Balls lie in a heap over a round well. This rotating part takes single balls from the heap and carries them to a drop hole in the well's floor.

Datum: the well's floor at Z = 0, on its axis.

- Well: radius 121 mm. Drop hole: 78 mm, its centre 71 mm from the axis.
- Balls: 65.4 to 68.6 mm across.
- One ball at least every 2 s, at no more than 10 rpm.
- Drive: a steel hub, hexagonal, 14 mm across flats, from Z -5.3 to 16. A groove 12 mm in diameter and 2.5 mm wide starts at Z 8. Torque is 3 N m, 5 N m in a jam.
- An M4 screw comes down the axis into the shaft's end at Z 16. It clamps a cap, 30 mm wide inside, that holds a stirring wire on top of this part. The cap's stem, 9 mm wide, presses on this part at Z 19. Four notches in the cap's skirt, 2.6 mm wide at their top at Z 48.3, key it to this part.
- A fixed leaf hangs over the drop hole at Z 72.
- The heap presses with 66 N. Grit and felt dust get in.
- 4,000 a year.

At 10 rpm, four pockets give a ball every 1.5 s. They are 74 mm wide, 5.4 mm more than the largest ball, and lie on the drop hole's 71 mm radius.

Above Z 24 each pocket opens into a funnel. Neighbouring funnels meet at the top. Four low ribs, on the flats that remain between the pockets, stir the heap and key the cap.

The disc is 236 mm across and starts 3 mm above the floor. With 3 mm round it as well, grit doesn't bind it.

This form calls for injection moulding. Glass-filled nylon takes the wear and the 5 N m of a jam, about 70 N on a ball in its pocket. The body is hollow from below, with 2.5 mm walls.

It is moulded over the steel hub: the hexagon carries the torque and the groove stops it sliding. A 3 mm floor over the hub takes the clamping, and a raised ring 28 mm across, at Z 51.5, carries the stirring wire under the cap.

The part in FreeCAD (millimetres):

```python
"""Feed disc."""

import math

import FreeCAD as App
import Part
from FreeCAD import Vector

POCKETS = 4
POCKET_R = 71
POCKET_D = 74
WELL_FLOOR = 372
DISC_R, DISC_BOTTOM, DISC_TOP, DISC_WALL, RIB_TOP, PAD_R, PAD_TOP = 118, 3, 43, 2.5, 48, 15, 51.5  # above the well's floor
DISC_HUB_FLATS = 14
DISC_HUB_GROOVE = (12, 2.5, 8)
FRAME_T = 2
FEEDER_Z = 363
FEEDER_TOP = FEEDER_Z + FRAME_T
SHAFT_L = 25
DISC_HUB_Z, SHAFT_END = FEEDER_TOP + 1.7 - WELL_FLOOR, FEEDER_Z + SHAFT_L - WELL_FLOOR  # above the well's floor
DISC_SEAT = SHAFT_END + 3  # where the cap clamps the disc onto the shaft
Z = Vector(0, 0, 1)


def polygon(points):
    """A flat face from its corner points."""
    return Part.Face(Part.makePolygon(points + points[:1]))


def turned(profile):
    """A body of revolution about z from (radius, z) points."""
    return polygon([Vector(r, 0, z) for r, z in profile]).revolve(Vector(), Z, 360)


def inside_corners(shape, low, high):
    """Those of the edges between two heights at which two faces meet in a sharp hollow corner."""
    def hollow(edge):
        middle = edge.valueAt(edge.getParameterByLength(edge.Length / 2))
        if not low <= middle.z <= high:
            return False
        faces = [face for face in shape.Faces if any(edge.isSame(other) for other in face.Edges)]
        first, second = [face.normalAt(*face.Surface.parameter(middle)) for face in (faces[0], faces[-1])]
        if first.getAngle(second) < math.radians(46):
            return False
        return shape.isInside(middle + (first - second).normalize() * 0.1, 1e-6, False)

    return [edge for edge in shape.Edges if hollow(edge)]


def disc_form(inset=0):
    """The feed disc as a full body, with a funnel round each pocket; with an inset, the hollow under it."""
    pocket = POCKET_D / 2 + inset
    top = DISC_TOP - inset
    funnel = turned([(0, 0), (pocket, 0), (pocket + 1, 24 - inset / 3), (pocket + 15.5, 45 - inset / 3), (0, 45 - inset / 3)])
    funnel.translate(Vector(POCKET_R, 0, 0))
    form = Part.makeCone(DISC_R - inset, DISC_R - 1 - inset, top - DISC_BOTTOM, Vector(0, 0, DISC_BOTTOM))
    form = form.makeFillet(4 - inset, [e for e in form.Edges if e.CenterOfMass.z > top - 0.01])
    for i in range(POCKETS):
        form = form.cut(funnel.rotated(Vector(), Z, i * 360 / POCKETS))
    pad = Part.makeCone(PAD_R - 1 - inset, PAD_R - 1.3 - inset, PAD_TOP - DISC_TOP, Vector(0, 0, top))
    pad.rotate(Vector(), Z, 180 / POCKETS)  # puts its seam at a rib
    return form.fuse(pad).removeSplitter()


def disc_hub_form():
    """Hexagon bar with a groove that keys it into the disc."""
    diameter, width, start = DISC_HUB_GROOVE
    corner_r = DISC_HUB_FLATS / 2 / math.cos(math.radians(30))
    corners = [Vector(corner_r * math.cos(math.radians(a)), corner_r * math.sin(math.radians(a)), DISC_HUB_Z) for a in range(0, 360, 60)]
    bar = polygon(corners).extrude(Vector(0, 0, SHAFT_END - DISC_HUB_Z))
    return bar.cut(turned([(diameter / 2, start), (DISC_HUB_FLATS, start), (DISC_HUB_FLATS, start + width), (diameter / 2, start + width)]))


rib = polygon([Vector(PAD_R - 3, y, z) for y, z in [(-1.6, 35), (1.6, 35), (1.1, RIB_TOP), (-1.1, RIB_TOP)]])
rib = rib.extrude(Vector(DISC_R - PAD_R - 2, 0, 0))
rib_end = Vector(DISC_R - 6, 0, DISC_TOP)
slope = polygon([rib_end + Vector(x, -5, z) for x, z in [(10, -10), (10, 10), (-10, 10)]])
rib = rib.cut(slope.extrude(Vector(0, 10, 0)))

disc = disc_form()
disc = disc.multiFuse([rib.rotated(Vector(), Z, (i + 0.5) * 360 / POCKETS) for i in range(POCKETS)]).removeSplitter()
disc = disc.cut(disc_form(DISC_WALL))
disc = disc.fuse(Part.makeCone(PAD_R - 3.8, PAD_R - 3.1, PAD_TOP - DISC_BOTTOM, Vector(0, 0, DISC_BOTTOM)))
disc = disc.removeSplitter().Solids[0]

disc = disc.makeFillet(DISC_WALL / 2, inside_corners(disc, DISC_TOP - 18, DISC_TOP - 2))  # under the top and the funnels
disc = disc.Solids[0]

foot = App.Rotation(Z, -180 / POCKETS).multVec(rib_end)
edges = inside_corners(disc, DISC_TOP - 0.01, DISC_TOP + 0.01)
edges += [e for e in disc.Edges if e.CenterOfMass.distanceToPoint(foot) < 0.01]  # the outer end of the last rib
disc = disc.makeFillet(DISC_WALL / 2, edges)  # round the pad and along the ribs

disc = disc.cut(disc_hub_form())
disc = disc.cut(turned([(0, DISC_SEAT), (8.9, DISC_SEAT), (9.3, DISC_TOP), (10.6, DISC_TOP), (10.8, PAD_TOP), (0, PAD_TOP)]))
disc = disc.cut(Part.makeCylinder(2.25, PAD_TOP))

result = disc.removeSplitter()
Part.show(result)
```
